When a bicycle's quick release is shut, this piece passes 4,000 N from a sliding plastic saddle to the outside of the frame and must grip it without slipping. The frame's face is the datum. A 5 mm rod runs through the middle, and the piece must slide on it. The saddle's flat foot rests 5 mm out from the frame; it needs a space 16 mm across so that it can move 1.6 mm to each side, and must not wander off. On the frame side, a coil spring 8.4 mm across pushes the piece outward, and the hollow axle's end can come within 0.5 mm of the datum. It sees rain and mud; the need is 200,000 a year.

Gripping a frame takes hard teeth, while the rest only needs a tough body, so this is C10C steel, cold formed with the teeth coined in, case hardened there and blackened. Forty radial teeth, 0.3 mm high, lie between 5.4 and 7.5 mm radius. The saddle sits in a 16 mm recess, 2 mm deep, whose rim keeps it in place. Opposite is a 9 mm well, 3.4 mm deep, for the spring. That leaves a floor of 1.6 mm; if the full 4,000 N sheared it round the well, the stress would be 4,000 / (π x 9 x 1.6) = 88 MPa. A 7 mm collar stands 1.5 mm up in the well. It centres the spring and lengthens the guide on the rod to 3.1 mm. Every shape leaves the die along the axis, and the body is 18 mm across and 7 mm long.

CAD program (FreeCAD, mm):

```python
"""Pressure cap."""

import FreeCAD as App
import Part
from FreeCAD import Vector

GRIP_TEETH, GRIP_H, GRIP_CREST, GRIP_ROOT, GRIP_FROM = 40, 0.3, 0.06, 0.4, 5.4  # coined teeth that bite the frame
ROD_HOLE = 5.5
CAP_D = 18
CAP_L = 7
CAP_BACK_D = 17.4
CAP_EDGE = 1.5
CAP_GRIP_TO = 7.5
RECESS_D = 16
SADDLE_SUNK = 2
WELL_D, WELL_DEPTH = 9, 3.4  # the spring's seat
COLLAR_D, COLLAR_L = 7, 1.5  # guides the cap on the rod, and centres its spring


def grip_teeth(outer):
    """A ring of radial vee teeth, with their crests at z = 0 and their roots on the face z = GRIP_H."""
    section = [(-GRIP_CREST / 2, 0), (GRIP_CREST / 2, 0), (GRIP_ROOT / 2, GRIP_H), (-GRIP_ROOT / 2, GRIP_H)]
    outline = Part.makePolygon([Vector(GRIP_FROM, y, z) for y, z in section + section[:1]])
    tooth = Part.Face(outline).extrude(Vector(outer - GRIP_FROM, 0, 0))
    return [tooth.rotated(Vector(0, 0, 0), Vector(0, 0, 1), 360 * k / GRIP_TEETH) for k in range(GRIP_TEETH)]


CAP_WELL = [(ROD_HOLE / 2, WELL_DEPTH - COLLAR_L), (COLLAR_D / 2, WELL_DEPTH - COLLAR_L), (COLLAR_D / 2, WELL_DEPTH), (WELL_D / 2, WELL_DEPTH), (WELL_D / 2, GRIP_H)]
CAP_OUTSIDE = [(CAP_D / 2 + 0.1, GRIP_H), (CAP_BACK_D / 2, CAP_L), (RECESS_D / 2, CAP_L), (RECESS_D / 2, CAP_L - SADDLE_SUNK),
               (ROD_HOLE / 2, CAP_L - SADDLE_SUNK)]

profile = Part.makePolygon([Vector(r, 0, z) for r, z in CAP_WELL + CAP_OUTSIDE + CAP_WELL[:1]])
cap = Part.Face(profile).revolve(Vector(0, 0, 0), Vector(0, 0, 1), 360)
circles = [edge for edge in cap.Edges if isinstance(edge.Curve, Part.Circle)]
rim = max(circles, key=lambda edge: edge.Curve.Radius)  # the widest rim, around the toothed face
cap = cap.makeFillet(CAP_EDGE, [rim])
cap = cap.fuse(grip_teeth(CAP_GRIP_TO))

result = cap
Part.show(result)
```
